400 a year: the plate that closes the top of a small four-rotor aircraft and carries its battery. Datum: flight board centre, x rearward.

It rests on four posts at (-32.5, ±12.25) and (44.5, ±8.25) mm, held by M2 × 6 screws that need about 4 mm of thread. Soft 6.5 mm rings press up round the rear posts.

Two upright camera plates, 1.5 mm thick, stand at y = ±11.7. Their tabs rise 2 mm above the posts at x = -44.4 to -39.4 and from -50.2 forward. Before this plate goes on, they can lean about 1 mm.

A video transmitter hangs below on M2 (20 mm square) or M1.6 (25.5 mm square). The battery presses with 9 N at mid-length, under a 15 mm strap that passes through the plate. Propeller discs of 76 mm, centred at (-40.6, ±54.1), must stay clear in plan. Keep it very light; no fibres when broken; it gets wet.

Screws and tabs both lead to 2 mm. Laminate is ruled out by its fibres, so this is aluminium 7075-T6, milled from both sides and anodised.

The battery's load is small: over the 77 mm between posts it gives 9 × 77 / 4 = 173 N mm, or 58 MPa at mid-span. Most of the metal can therefore go. Channels milled from below leave a 0.35 mm skin between walls of about 0.8 mm, and two grilles keep only chevron ribs 0.6 mm thick. The metal round the posts and front tabs stays solid.

Beside a 17.6 × 5 mm strap slot the plate narrows to a waist 17.6 mm wide. Four ears carry the larger transmitter's holes. Funnels 1.1 mm deep under the 1.6 mm tab slots catch camera plates that lean. Beside the closed slots they thin the channels' outer walls to 9.8 - 9.6 = 0.2 mm at the underside; 1.1 mm further up these walls are 1.3 mm thick. Beside the front propellers the edge lies at y = 15.1 mm, 1 mm inside the disc's reach of 54.1 - 38 = 16.1 mm.

CAD program (FreeCAD, mm):

```python
"""Top plate."""

import math
import FreeCAD as App
import Part
from FreeCAD import Vector

TOP_T = 2.0
CHEEK_T = 1.5  # camera plates
FRONT_POST = (-32.5, 12.25)
REAR_POST = (44.5, 8.25)
CUTTER_R = 0.8  # least inside radius of a routed edge
M2_HOLE = 2.2
BOARD_SQUARE = 20.0  # 20 x 20 flight board and video transmitter, M2
NOSE_X = -52.9
NOSE_CORNER = (NOSE_X, 15.0, 1.5)
CHEEK_Y = 11.7
TAB_X, TAB_L = -41.9, 5.0
TAB_PLAY, TAB_TUCK = 0.1, 0.2  # across the slots; a tab reaches so far into their round ends
TAB_SLOT_W = CHEEK_T + TAB_PLAY
TOP_LEAD = 1.1
NOTCH_X = -50.2  # rear face of the camera plates' nose tabs, which lie in open slots
TOP_EDGE = [(-47.7, 0, 2), (-50.4, 7.9, 1.6), (NOSE_X, 9.1, 1.5), NOSE_CORNER,  # nose
            (-35.2, 15.1, 3), (-31.2, 15.9, 3.2), (-28.4, 12.6, 4),  # round the front standoff
            (-16.6, 12.1, 2.5), (-13.0, 15.8, 2.3), (-6.0, 8.8, 2), (6.0, 8.8, 2), (13.2, 16.2, 2.3), (16.8, 9.8, 2),  # ears and waist
            (46.2, 11.4, 2.5), (48.6, 7.2, 2), (41.9, 0, 5)]  # tail
EAR_SQUARE, EAR_HOLE = 25.5, 1.7  # 25.5 x 25.5 video transmitter, M1.6
NOSE_HOLES, NOSE_HOLE = [(-44.7, side * 6.7) for side in (-1, 1)], 3.8
CURVED_WINDOW = [(-39.2, 0, 9), (-41.4, 7.1, 1.4), (-36.5, 7.1, 1.4), (-34.3, 0, 14)]
FRONT_GRILLE = [(-28.2, 0, 1), (-32.3, 5.5, 0.8), (-15.2, 4.4, 1), (-12.5, 0, 2)]
REAR_GRILLE = [(12.5, 0, 2), (15.2, 4.4, 1), (39.8, 6.3, 0.8), (37.4, 0, 1)]
RIB_T, RIB_W, RIB_SWEEP = 0.6, 2.6, 27.0
FRONT_RIBS, REAR_RIBS = (16.4, 5.9, 2), (17.0, 6.6, 3)  # the first one's distance from the middle, pitch, number
PAD_SLOT_L, PAD_SLOT_W = 17.6, 5.0
WALL, SKIN = 0.8, 0.35
LEAST_POCKET = 1.0
CHEEK_SEAT = [(-54.0, 7.0), (-28.0, 7.0), (-28.0, 16.0), (-54.0, 16.0)]  # under the top plate, for a camera plate and a standoff
TOP_CHANNEL = [(-42.0, 7.9, CUTTER_R), (-42.0, 9.6, CUTTER_R), (-31.0, 9.6, 1), (-29.0, 11.5, 1.5), (-19.0, 11.3, 6), (-10.0, 7.9, 6), (10.0, 7.9, 10),
               (18.0, 9.0, 10), (41.2, 10.3, CUTTER_R), (41.2, 7.3, CUTTER_R), (16.0, 5.4, 10), (6.0, 3.3, 10), (-6.0, 3.3, 10), (-16.0, 5.4, 10),
               (-34.2, 6.5, 1), (-35.7, 7.9, 1)]  # along each rail of the top plate, between two unbroken walls
SLEEVE_D = 6.5
POSTS = [(x, side * y) for x, y in (FRONT_POST, REAR_POST) for side in (-1, 1)]


def rounded(corners):
    """A closed outline through corners (x, y, radius), with a tangent arc in each corner."""
    arcs = []
    for before, (x, y, radius), after in zip([corners[-1], *corners], corners, [*corners[1:], corners[0]]):
        at = Vector(x, y, 0)
        a = (Vector(before[0], before[1], 0) - at).normalize()
        b = (Vector(after[0], after[1], 0) - at).normalize()
        half = a.getAngle(b) / 2
        if radius:
            back = radius / math.tan(half)
            arcs.append((at + a * back, at + (a + b).normalize() * (radius / math.sin(half) - radius), at + b * back))
        elif a.cross(b).Length > 1e-9:
            arcs.append((at,))
    edges = []
    for arc, following in zip(arcs, [*arcs[1:], arcs[0]]):
        if len(arc) == 3:
            edges.append(Part.Arc(*arc).toShape())
        if (following[0] - arc[-1]).Length > 1e-6:
            edges.append(Part.LineSegment(arc[-1], following[0]).toShape())
    return Part.Face(Part.Wire(edges))


def both_sides(half):
    return half + [(x, -y, r) for x, y, r in reversed(half) if y]


def square(side):
    return [(x * side / 2, y * side / 2) for x, y in ((-1, -1), (1, -1), (1, 1), (-1, 1))]


def meet(p, p_angle, q, q_angle):
    """Where a line through p crosses a line through q; angles from the x axis."""
    a, b = math.radians(p_angle), math.radians(q_angle)
    run = ((q[0] - p[0]) * math.sin(b) - (q[1] - p[1]) * math.cos(b)) / math.sin(b - a)
    return p[0] + run * math.cos(a), p[1] + run * math.sin(a)


def slot(x, y, reach, width):
    """A slot along x about (x, y); reach: from its middle to the centres of its round ends."""
    r = width / 2
    x0, x1 = x - reach, x + reach
    return Part.Face(Part.Wire([
        Part.LineSegment(Vector(x0, y - r, 0), Vector(x1, y - r, 0)).toShape(),
        Part.Arc(Vector(x1, y - r, 0), Vector(x1 + r, y, 0), Vector(x1, y + r, 0)).toShape(),
        Part.LineSegment(Vector(x1, y + r, 0), Vector(x0, y + r, 0)).toShape(),
        Part.Arc(Vector(x0, y + r, 0), Vector(x0 - r, y, 0), Vector(x0, y - r, 0)).toShape(),
    ]))


def tab_slots(width=TAB_SLOT_W):
    """For each camera plate, one closed slot and one that opens through the nose."""
    slots = []
    for y in (-CHEEK_Y, CHEEK_Y):
        slots.append(slot(TAB_X, y, TAB_L / 2 - TAB_TUCK, width))
        slots.append(slot(NOSE_X, y, NOTCH_X - TAB_TUCK - NOSE_X, width))
    return slots


def tab_leads(lead):
    """Funnels of 45 degrees over the tab slots, from the bottom face."""
    funnels = []
    for face in tab_slots(TAB_SLOT_W + 2 * lead):
        block = face.translated(Vector(0, 0, -1)).extrude(Vector(0, 0, lead + 1))
        rim = [e for e in block.Edges if e.CenterOfMass.z > lead - 0.01]
        funnels.append(block.makeChamfer(lead, rim))
    return funnels


def pockets(outline, openings, solid, least=LEAST_POCKET):
    """What a cutter reaches that stays a wall away from the outline and the openings, and clear of the solid places."""
    reach = outline.makeOffset2D(-WALL - CUTTER_R)
    for faces, away in ((openings, WALL), (solid, 0)):
        for face in faces:
            reach = reach.cut(face.makeOffset2D(away + CUTTER_R))
    cut = []
    for face in reach.Faces:
        if face.Area > least:
            cut.extend(face.makeOffset2D(CUTTER_R).Faces)
    return cut


def discs(d, places):
    return [Part.Face(Part.Wire(Part.Circle(Vector(x, y, 0), Vector(0, 0, 1), d / 2).toShape())) for x, y in places]


def left_and_right(*outlines):
    return [rounded([(x, side * y, 0) for x, y in corners]) for corners in outlines for side in (-1, 1)]


def grille_gaps(grille, ribs, way):
    """Corners of the gaps between the chevron ribs of a grille; way: -1 ahead of the strap slot, 1 behind it."""
    (x0, y0, _), (x1, y1, _) = grille[1:3]
    side = ((x0, y0), math.degrees(math.atan2(y1 - y0, x1 - x0)))
    edges, (first, pitch, number) = [grille[:2]], ribs
    for x in sorted(way * (first + k * pitch + back) for k in range(number) for back in (0, RIB_W)):
        edges.append([(x, 0, CUTTER_R), (*meet(*side, (x, 0), 90 - way * RIB_SWEEP), CUTTER_R)])
    edges.append(grille[:1:-1])
    return [both_sides(front + rear[::-1]) for front, rear in zip(edges[::2], edges[1::2])]


def top_outline():
    return rounded(both_sides(TOP_EDGE))


def top_windows():
    return [rounded(both_sides(CURVED_WINDOW)), slot(0, 0, (PAD_SLOT_L - PAD_SLOT_W) / 2, PAD_SLOT_W)]


def grilles():
    return [rounded(both_sides(grille)) for grille in (FRONT_GRILLE, REAR_GRILLE)]


def rib_gaps():
    return [rounded(corners) for corners in grille_gaps(FRONT_GRILLE, FRONT_RIBS, -1) + grille_gaps(REAR_GRILLE, REAR_RIBS, 1)]


def top_pockets():
    """Two long channels, and the bays that are left between the windows."""
    channels = [rounded([(x, side * y, r) for x, y, r in TOP_CHANNEL]) for side in (-1, 1)]
    openings = [*channels, *top_windows(), *grilles(), *discs(NOSE_HOLE, NOSE_HOLES),
                *discs(M2_HOLE, square(BOARD_SQUARE)), *discs(EAR_HOLE, square(EAR_SQUARE))]
    return channels + pockets(top_outline(), openings, discs(SLEEVE_D, POSTS[2:]) + left_and_right(CHEEK_SEAT))


through = Vector(0, 0, TOP_T)

plate = top_outline().extrude(through)
for face in top_windows() + rib_gaps() + tab_slots():
    plate = plate.cut(face.extrude(through))
for face in grilles():
    plate = plate.cut(face.translated(Vector(0, 0, RIB_T)).extrude(through))
for face in top_pockets():
    plate = plate.cut(face.extrude(Vector(0, 0, TOP_T - SKIN)))
for funnel in tab_leads(TOP_LEAD):
    plate = plate.cut(funnel)
for face in discs(M2_HOLE, POSTS + square(BOARD_SQUARE)) + discs(EAR_HOLE, square(EAR_SQUARE)) + discs(NOSE_HOLE, NOSE_HOLES):
    plate = plate.cut(face.extrude(through))

result = plate.removeSplitter()
Part.show(result)
```
